Needed once a year: the gear that turns a small cart's driven axle at 80 rpm, with up to 0.16 N m.

It meshes with a brass pinion of 17 teeth, module 1, 20°, at 22.5 mm between centres. Distances along the axle are taken from its middle. The pinion's teeth lie from 25 to 32 mm, and the housing leaves room from 22 to 39 mm, with a radius of 16 mm. The axle is 6 mm steel with a 2 mm cross hole at 34.5 mm. The drive should be quiet, as the cart speaks to visitors. It is greased once, at assembly.

The centre distance fixes the teeth: 2 × 22.5 − 17 = 28. The tip radius is then 15 mm, 1 mm inside the housing. Acetal runs quietly on brass and needs little grease.

At 0.16 N m the teeth see 0.16 / 0.014 = 11.4 N. On a 6 mm face that is about 5 MPa at the root, so plastic is strong enough. The face is 1 mm narrower than the pinion's, so it stays fully in mesh if the axle floats a little.

The blank is turned with its hub, reamed to 6 mm and hobbed. A press fit alone would creep in acetal, so a 2 mm spring pin crosses hub and axle. The hub is 12 mm across and 6 mm long: 3 mm of wall for the pin, and the pin's hole at its middle, clear of the teeth.

CAD program (FreeCAD, mm):

```python
"""Axle gear. Its toothed end lies on z = 0, 25.5 mm from the axle's middle, and z runs on outward along the axle."""

import math
import FreeCAD as App
import Part
from FreeCAD import Vector

AXLE_BAR = 6
BUSH_CH = 0.3
MODULE = 1
PRESSURE = 20
BACKLASH = 0.1
WHEEL_TEETH = 28
GEAR_W = 6
GEAR_HUB_D = 12
GEAR_HUB_L = 6
PIN_D = 2


def polar(radius, angle):
    return Vector(radius * math.cos(math.radians(angle)), radius * math.sin(math.radians(angle)), 0)


def tip_radius(teeth):
    return MODULE * (teeth / 2 + 1)


def spur(teeth):
    """An involute spur gear's outline, with a tooth on +x."""
    pressure = math.radians(PRESSURE)
    pitch = MODULE * teeth / 2
    base, tip, root = pitch * math.cos(pressure), tip_radius(teeth), pitch - 1.25 * MODULE
    thick = MODULE * math.pi / 2 - BACKLASH
    start = max(base, root)

    def flank(r, side, middle=0):
        lean = math.acos(min(base / r, 1))
        half = thick / (2 * pitch) + math.tan(pressure) - pressure - math.tan(lean) + lean
        return polar(r, middle + side * math.degrees(half))

    half_pitch = 180 / teeth
    edges = []
    for k in range(teeth):
        mid = 2 * k * half_pitch
        if root < start:
            edges.append(Part.LineSegment(flank(root, -1, mid), flank(start, -1, mid)).toShape())
        edges.append(Part.Arc(*(flank(r, -1, mid) for r in (start, (start + tip) / 2, tip))).toShape())
        edges.append(Part.Arc(flank(tip, -1, mid), polar(tip, mid), flank(tip, 1, mid)).toShape())
        edges.append(Part.Arc(*(flank(r, 1, mid) for r in (tip, (start + tip) / 2, start))).toShape())
        if root < start:
            edges.append(Part.LineSegment(flank(start, 1, mid), flank(root, 1, mid)).toShape())
        edges.append(Part.Arc(flank(root, 1, mid), polar(root, mid + half_pitch),
                              flank(root, -1, mid + 2 * half_pitch)).toShape())
    return Part.Face(Part.Wire(edges))


gear = spur(WHEEL_TEETH).extrude(Vector(0, 0, GEAR_W))
gear = gear.fuse(Part.makeCylinder(GEAR_HUB_D / 2, GEAR_W + GEAR_HUB_L)).removeSplitter()

bore = Part.makeCylinder(AXLE_BAR / 2, GEAR_W + GEAR_HUB_L + 2, Vector(0, 0, -1))
countersink = Part.makeCone(AXLE_BAR / 2, AXLE_BAR / 2 + BUSH_CH, BUSH_CH,
                            Vector(0, 0, GEAR_W + GEAR_HUB_L - BUSH_CH))
pin_hole = Part.makeCylinder(PIN_D / 2, 2 * GEAR_HUB_D,
                             Vector(-GEAR_HUB_D, 0, GEAR_W + GEAR_HUB_L / 2), Vector(1, 0, 0))
gear = gear.cut(bore).cut(countersink).cut(pin_hole)

result = gear
Part.show(result)
```
